This is the white top of a 95 mm ball-shaped pet robot. The owner takes it off with a fingernail to reach a memory card, and it must not come off when a pet bats the ball about.

Datum is the ball's centre, z up, front at -y. The cap meets the band below it flush, at z 29.5 in front, 30 at 60° round, 20.8 at 120° and 16 at the rear. The band's wall is 2 mm thick. Inside the band are four ledges to hold on by. Their inner ends are at x ±33.2, y -11 and x ±37.3, y 11, and their undersides at z 17 and 12.2.

A soft microphone boot, 5.8 mm across, presses in from below at (0, -20), with its lower end at z 36.4, and needs a sound hole. A flat antenna, 30 x 9 mm, sticks to the underside at y -8, so nothing there may block radio. Styling wants a short raised tail at the back.

ABS lets the radio through and is springy enough for snap hooks, so the cap is one injection moulding with a 1.6 mm wall. The tail swells about 9 mm out of the ball and is hollow, with the same wall.

Four hooks, 6 mm wide, reach down to the ledges. Each overlaps its ledge by 0.55 mm and bends over about 10 mm, which strains the plastic by about 1%. The holding faces slope at 45°, so a firm pull cams them free. A square face would have to be released from inside. The nail goes into a notch 9 mm wide and 0.9 mm high at the nape.

Four plain lips, at 30° and 165° to each side, centre the cap in the band. The rear pair reach as low as the lower hooks, so they lead them in.

A collar grips the microphone boot by 0.2 to 0.4 mm. The sound hole is 1 mm and flares at its mouth.

The model, in CadQuery:

```python
"""Cap."""

import math
import cadquery as cq

BALL_R = 47.5
WALL, CAP_WALL = 2.0, 1.6
DRAFT = 1.0
SEAM_STEP = 15  # the seams' heights are given at every so many degrees from the front to the back
UPPER_SEAM = (29.5, 29.9, 30.7, 30.9, 30, 28.2, 25.8, 23.2, 20.8, 18.8, 17.2, 16.3, 16)
RIB = 1.1
DUCK_H, DUCK_CREST, DUCK_END, DUCK_SPREAD = 10.4, 35, 68, 47  # ducktail: height; degrees from the top to its crest and foot, and to each side
HOOKS = ((33, -11, 17), (37.1, 11, 12.2))  # on each side: outer face x, y and height of the catch; 10 mm of each bends by 0.55, a strain of 1%
NAIL_NOTCH = (9, 0.9)  # at the nape: the cap is prised off for the memory card and the board's screws
HOOK_W, HOOK_T, HOOK_BARB, HOOK_GAP = 6, 1.1, 0.75, 0.2
HOOK_ROOT, HOOK_END = 18, 2.6  # above and below the catch
CAP_LIPS = (30, 165)
MIC_Y, MIC_HOLE, MIC_MOUTH, BOOT_D, BOOT_Z = -20, 1, 1.5, 5.8, 36.4


def sin(degrees):
    return math.sin(math.radians(degrees))


def cos(degrees):
    return math.cos(math.radians(degrees))


def tan(degrees):
    return math.tan(math.radians(degrees))


def polar(r, bearing, z=0.0):
    """The point at radius r, so many degrees round from the front toward +x."""
    return cq.Vector(r * sin(bearing), -r * cos(bearing), z)


def both_sides(bearings):
    return sorted({side * b for b in bearings for side in (-1, 1)})


def seam_z(seam, bearing):
    k, rest = divmod(abs(bearing), SEAM_STEP)
    return seam[k] + (seam[k + 1] - seam[k]) * rest / SEAM_STEP if rest else seam[k]


def pin(x, y, d, root, tip, draft=DRAFT):
    """A round boss, or the hole that a core pin leaves: d across at height tip, and wider by the draft at height root."""
    wide = d / 2 + abs(tip - root) * tan(draft)
    low, high = (wide, d / 2) if root < tip else (d / 2, wide)
    return cq.Workplane(obj=cq.Solid.makeCone(low, high, abs(tip - root), cq.Vector(x, y, min(root, tip))))


def drafted(w, l, root, tip, draft=DRAFT):
    """A block that is w x l at height root and narrows toward height tip."""
    plane = cq.Plane(origin=(0, 0, root), xDir=(1, 0, 0), normal=(0, 0, tip - root))
    return cq.Workplane(plane).rect(w, l).extrude(abs(tip - root), taper=draft)


def sunk(grid, depth):
    """A grid of surface points moved in along the surface's normals."""
    def moved(i, j):
        across = grid[i][min(j + 1, len(grid[i]) - 1)] - grid[i][max(j - 1, 0)]
        along = grid[min(i + 1, len(grid) - 1)][j] - grid[max(i - 1, 0)][j]
        return grid[i][j] - across.cross(along).normalized() * depth
    return [[moved(i, j) for j in range(len(row))] for i, row in enumerate(grid)]


def globe(depth=0.0):
    return cq.Workplane("XY").sphere(BALL_R - depth).rotate((0, 0, 0), (0, 0, 1), 90)


def under(seam):
    """All that lies below a seam; the joint face is square to the skin."""
    rays = [
        polar(math.sqrt(BALL_R**2 - z**2), SEAM_STEP * k, z).normalized()
        for k, z in enumerate((*seam, *seam[-2:0:-1]))
    ]

    def ring(points):
        return cq.Wire.assembleEdges(
            [cq.Edge.makeSpline(points, periodic=True, parameters=list(range(len(points) + 1)))]
        )

    def flat(r, z):
        return ring([polar(r, SEAM_STEP * k, z) for k in range(len(rays))])

    return cq.Solid.makeLoft(
        [flat(150, -100), ring([v * 150 for v in rays]), ring([v * 20 for v in rays]), flat(5, sum(seam) / len(seam) / 4)],
        True,
    )


def tail_rise(back, side):
    """How far the ducktail stands off the ball, so many degrees back from the top and to the side."""
    out = abs(side) / DUCK_SPREAD
    if not 0 < back < DUCK_END or out >= 1:
        return 0.0
    crest = DUCK_CREST + 8 * out**4
    climb, drop = (back / crest) ** 2.2, ((DUCK_END - back) / (DUCK_END - crest)) ** 2.6
    return DUCK_H * (climb**-4 + drop**-4) ** -0.25 * cos(90 * out**2.5) ** 2 * (1 + 0.5 * out**2)


def crown(depth=0.0):
    """The top of the ball with its ducktail, so far under the skin: arches fanned out from the brow to the nape."""
    def point(back, side):
        return cq.Vector(sin(side), cos(side) * sin(back), cos(side) * cos(back)) * (BALL_R + tail_rise(back, side))

    past = 3 * math.ceil(depth)
    backs, sides = range(-60 - past, 79 + past, 3), range(-65, 66, 5)
    grid = sunk([[point(back, side) for side in sides] for back in backs], depth)
    for k in (0, -1):
        grid[k] = [point(backs[k], side) * (1 - depth / BALL_R) for side in sides]
    arches = [
        cq.Wire.assembleEdges(
            [cq.Edge.makeSpline(row, parameters=list(range(len(row)))), cq.Edge.makeLine(row[-1], row[0])]
        )
        for row in grid
    ]
    return cq.Workplane(obj=cq.Solid.makeLoft(arches))


def cap_lip(bearing):
    """A lip that centres the cap in the band. The rear pair reach as low as the lower hooks, and lead them in."""
    z = seam_z(UPPER_SEAM, bearing)
    r = (BALL_R - WALL) * math.sqrt(1 - (z / BALL_R) ** 2)
    end = z * (1 - WALL / BALL_R) - 1.8 if abs(bearing) < 90 else HOOKS[-1][2] - HOOK_END
    return (
        drafted(RIB + 0.4, HOOK_W, 11, 0, draft=0.6)
        .translate((r - 1.05, 0, end))
        .rotate((0, 0, 0), (0, 0, 1), bearing - 90)
    )


def nail_notch():
    return cq.Workplane("XY", origin=(0, BALL_R - WALL, UPPER_SEAM[-1] + NAIL_NOTCH[1] - 3)).box(
        NAIL_NOTCH[0], 8, 3, centered=(True, True, False)
    )


inside = pin(0, MIC_Y, BOOT_D + 2 * RIB, BALL_R, BOOT_Z + 0.6)
inside = inside.cut(pin(0, MIC_Y, BOOT_D - 0.45, BOOT_Z, BALL_R - 2 * WALL))  # 0.2 to 0.35 tight on the boot
for x, y, z in HOOKS:  # the hooks' roots, out to the rim
    for side in (-1, 1):
        inside = inside.union(drafted(5, HOOK_W - 0.2, z + HOOK_ROOT, z + 5).translate((side * (x + 2), y, 0)))
inside = inside.intersect(globe(WALL / 2))

tabs = cq.Workplane("XY")
fall = HOOK_BARB - HOOK_GAP + 0.05  # the holding face is a ramp of 45 degrees, which lets go at a fingernail's pull
barb = ((-0.5, HOOK_BARB - fall + 0.5), (-0.5, -HOOK_END), (-0.1, -HOOK_END), (HOOK_BARB, -0.4 - fall), (HOOK_BARB, -fall))
for x, y, z in HOOKS:
    for side in (-1, 1):
        tabs = tabs.union(
            drafted(HOOK_T + 0.43, HOOK_W + 0.4, z + HOOK_ROOT, z - HOOK_END, draft=0.6)
            .translate((side * (x - HOOK_T / 2 - 0.1), y, 0))
        )
        tabs = tabs.union(
            cq.Workplane("XZ", origin=(0, y, 0))
            .polyline([(side * (x + a), z + b) for a, b in barb])
            .close()
            .extrude(HOOK_W / 2 - 0.3, both=True)
        )
for bearing in both_sides(CAP_LIPS):
    tabs = tabs.union(cap_lip(bearing))
tabs = tabs.intersect(globe(WALL / 2))

mouth = math.sqrt(BALL_R**2 - MIC_Y**2)
cap = (
    crown()
    .cut(crown(CAP_WALL))
    .union(inside)
    .cut(under(UPPER_SEAM))
    .cut(nail_notch())
    .union(tabs)
    .cut(cq.Workplane("XY", origin=(0, MIC_Y, BOOT_Z)).circle(MIC_HOLE / 2).extrude(BALL_R - BOOT_Z))
    .cut(pin(0, MIC_Y, MIC_HOLE - 0.1, mouth + 1, mouth - (MIC_MOUTH - MIC_HOLE + 0.1) / 2 / tan(25), 25))
)

result = cap
```
